The payload box under a survey drone needs a plain side wall, 120 a year. It joins the front and back plates, which are 6 mm thick, 104 mm high and 82 mm apart over their outer faces. Each has two M3 threads in its edge, 7 mm deep, in the middle of its thickness and 44 mm above and below mid-height. A 0.6 kg laser scanner sticks out from the front plate with its centre of mass 52 mm ahead of it, so a 5 g landing tries to rack the box out of square with 29 N. The wall may stand out by up to 5 mm from those edges, and every gram comes off the flight time.

The wall's main work is to keep the box square, so it needs stiffness in its own plane and little else. It is milled from 6061-T6 and tumbled.

It is 82 x 104 mm, flush with both end plates, and 3 mm thick. Four 3.4 mm holes match the threads, 38 mm either side of the middle and 44 mm above and below it. An M3 x 8 screw leaves 5 mm in the thread.

A solid plate would weigh 82 x 104 x 3 x 0.0027 = 69 g. Four pockets, 1.5 mm deep on the outer face, take off about 21 g. They leave a 7 mm rim at full thickness under the screw heads, and two 4 mm ribs from corner to corner, which is the way a racking load runs. The pockets' corners have a radius of 3.2 mm, so a 6 mm cutter goes round them.

The part in CadQuery (millimetres):

```python
"""Box side."""

import math
import cadquery as cq

CLEAR = {2: 2.4, 2.5: 2.9, 3: 3.4, 4: 4.5}  # ISO 273 medium
BOX_BACK = -97
BOX_FRONT = -15
BOX_H = 104
END_T = 6
SIDE_T = 3
SIDE_RIM = 7
SIDE_RIB = 4
SIDE_POCKET = 1.5
BOX_SCREW_Z = 44
BOX_L = BOX_FRONT - BOX_BACK
BOX_X = (BOX_FRONT + BOX_BACK) / 2
END_X = (BOX_BACK + END_T / 2, BOX_FRONT - END_T / 2)
LOW = (True, True, False)
SIDE_SCREWS = [(x - BOX_X, s * BOX_SCREW_Z) for x in END_X for s in (-1, 1)]


def side_pockets():
    """Four pockets that leave a rim and a cross of ribs."""
    length, high = BOX_L - 2 * SIDE_RIM, BOX_H - 2 * SIDE_RIM
    pockets = cq.Workplane("XY").box(length, high, SIDE_POCKET, centered=LOW)
    rib = cq.Workplane("XY").box(2 * BOX_H, SIDE_RIB, 3 * SIDE_POCKET)
    for s in (-1, 1):
        angle = s * math.degrees(math.atan2(high, length))
        pockets = pockets.cut(rib.rotate((0, 0, 0), (0, 0, 1), angle))
    return pockets.edges("|Z").fillet(3.2)


side = (
    cq.Workplane("XY")
    .box(BOX_L, BOX_H, SIDE_T, centered=LOW)
    .faces(">Z")
    .workplane(origin=(0, 0, 0))
    .pushPoints(SIDE_SCREWS)
    .hole(CLEAR[3])
    .cut(side_pockets().translate((0, 0, SIDE_T - SIDE_POCKET)))
)

result = side
```
